Wafers of 100 mm, 0.525 mm thick, lie on this part and are held by 55 kPa of suction at up to 10,000 rpm. One laid 1 mm off centre pulls sideways with 10.5 N. The face, z=0, may run out by 0.1 mm. All sizes are in millimetres.

The wafer seals on a soft O-ring, 36 x 2.5. For small samples, caps with a 45.15 bore, 10 deep, are pushed over the face.

From below, a metal hub enters: 18.1 across, z=-12 to -3, with suction coming up its middle. Its radial M3 locking screw at z=-9.2 is turned with a 1.5 key from outside.

Underneath stands a fixed collar: a 22 neck up to z=-13, a 41.5 body up to z=-19, and a 62 flange at z=-29. The spindle seal sits in the neck's top, and thrown liquid must not reach it.

Resist, acetone and isopropanol wet everything here. Quantity: 150 a year.

Solvents and speed decide the material. Polypropylene withstands these liquids and is light to accelerate. I turn it from rod and cut face and ring groove from one zero, so that the groove's depth is true to the face.

The ring stretches onto a 37.5 mm seat, and its mean diameter is then 40 mm. Suction holds with 1,253 mm² x 0.055 = 69 N, so friction of 0.2 gives 14 N against the wafer's 10.5 N. Stretching thins the cord to 2.45 mm; a groove 2.1 mm deep squeezes it by 14% as the wafer comes down on the face.

The side stays straight at 45 mm for 12 mm, longer than a cap is deep. Below, it widens to a 49 mm skirt that hangs 8.5 mm down over the collar's body with a 1.25 mm gap, so liquid would have to climb to reach the seal.

The hub presses into an 18 mm bore under a 3 mm roof with a 2 mm suction port. A 3.4 mm side hole admits the key.

The model, in build123d:

```python
"""Chuck."""

from build123d import *

EDGE_BREAK, LEAD_IN = 0.3, 0.5  # chamfers of machined pieces
M3_CLEAR = 3.4
SHEET = 1
FOOT_H = 5
FLOOR_Z = FOOT_H + SHEET
SPACER_L = 15
PLATE_T = 5
PLATE_RECESS = 1  # centres the motor
PLATE_Z = FLOOR_Z + SPACER_L
MOTOR_Z = PLATE_Z + PLATE_T - PLATE_RECESS
BELL_H = 18
BOSS_H = 5
SPINDLE_Z = MOTOR_Z + BELL_H + BOSS_H  # underside of its flange
SPINDLE_FLANGE_T = 4.5
CHUCK_SCREW_H = 2.8
CHUCK_Z = 64.5  # its face
CHUCK_D, CHUCK_STEP, CHUCK_TAPER = 45, 12, 5  # wafer chuck for wafers to 100 mm, which overhang it so that no liquid reaches its port
CHUCK_SKIRT_D, CHUCK_PORT, CHUCK_PORT_MOUTH = 49, 2, 3.2
CHUCK_H, CHUCK_SKIRT_BORE, CHUCK_SKIRT_DEPTH, CHUCK_NECK_BORE = 27.5, 44, 10, 25
CHUCK_RING_SEAT = 37.5
CHUCK_GROOVE_W, CHUCK_GROOVE_DEPTH = 2.75, 2.1  # about 50 N squeeze the soft ring by 14 %, until the wafer lies on the face
HUB_Z = SPINDLE_Z + SPINDLE_FLANGE_T
HUB_D = 18
HUB_L = 9
UP = (Align.CENTER, Align.CENTER, Align.MIN)
DOWN = (Align.CENTER, Align.CENTER, Align.MAX)
FLIP = Rot(180, 0, 0)
CHUCK_SCREW_PLACE = Pos(0, 0, CHUCK_SCREW_H) * Rot(-90, 0, 0)


def profile(*points):
    """Half section of a round piece, as (radius, height)."""
    with BuildSketch(Plane.XZ) as section:
        Polygon(*points, align=None)
    return section.sketch


face, skirt = CHUCK_D / 2, CHUCK_SKIRT_D / 2
section = profile((0, -CHUCK_H), (skirt, -CHUCK_H), (skirt, -CHUCK_STEP - CHUCK_TAPER), (face, -CHUCK_STEP), (face, 0), (0, 0))
with BuildPart() as chuck:
    revolve(section, Axis.Z)
    with Locations((0, 0, -CHUCK_H)):
        Hole(CHUCK_SKIRT_BORE / 2, CHUCK_SKIRT_DEPTH)
    chamfer(chuck.edges().group_by(Axis.Z)[0] + chuck.edges().group_by(Axis.Z)[-1], EDGE_BREAK)
    CounterSinkHole(CHUCK_PORT / 2, CHUCK_PORT_MOUTH / 2, counter_sink_angle=90)
    with Locations((0, 0, HUB_Z - CHUCK_Z)):
        Cylinder(CHUCK_NECK_BORE / 2, CHUCK_H, align=DOWN, mode=Mode.SUBTRACT)
        with Locations(FLIP):
            CounterSinkHole(HUB_D / 2, HUB_D / 2 + LEAD_IN, HUB_L, 90)
        with Locations(CHUCK_SCREW_PLACE):
            Cylinder(M3_CLEAR / 2, CHUCK_D, align=UP, mode=Mode.SUBTRACT)  # for the key; what it takes out balances the screw
    with BuildSketch():
        Circle(CHUCK_RING_SEAT / 2 + CHUCK_GROOVE_W)
        Circle(CHUCK_RING_SEAT / 2, mode=Mode.SUBTRACT)
    extrude(amount=-CHUCK_GROOVE_DEPTH, mode=Mode.SUBTRACT)

result = chuck.part
```
